Thirty small cups a year each press an 8 mm steel ball on to its seat, so that the joint has no play. The cup slides in an 8.1 mm bore above the ball. On its back stands a wave spring, 7.6 mm outside and 6 mm inside, which gives 9 to 18 N; its lower face is 3.2 mm above the ball's centre. A fixed stop, 4.4 mm above that centre, must be able to meet the ball's crown if the joint is overloaded. The ball turns slowly under grease that should last.

The cup is a ring, because the ball's crown has to reach the stop through it. I turn it from acetal bar in one chucking, with the seat first and the spring's face left by the parting tool. Acetal slides well on greased steel and is soft enough not to mark the polished ball.

It is 8.04 mm across, which leaves 0.06 mm in the bore, and 1.5 mm high. The underside is a spherical seat of the ball's own 4 mm radius. The 5.4 mm hole removes the middle and leaves room for grease above the crown.

The ball bears on a band from 2.7 to 3.6 mm radius, about 18 mm² seen from above. At 18 N the pressure is 1 MPa, which is low for acetal. The flat back supports the spring over its full width.

The model, in CadQuery:

```python
"""Ball cup. A ring that bears on the ball round its crown, with the spring on its back; the room above it holds the grease."""

import cadquery as cq

EDGE_BREAK = 0.2
BALL_D = 8
CUP_D, CUP_BOTTOM, CUP_TOP, CUP_HOLE = 8.04, 1.7, 3.2, 5.4

result = (
    cq.Workplane("XY", origin=(0, 0, CUP_BOTTOM))
    .circle(CUP_D / 2)
    .extrude(CUP_TOP - CUP_BOTTOM)
    .faces("<Z")
    .edges()
    .chamfer(EDGE_BREAK)
    .cut(cq.Workplane("XY").sphere(BALL_D / 2))
    .faces(">Z")
    .workplane()
    .hole(CUP_HOLE)
)
```
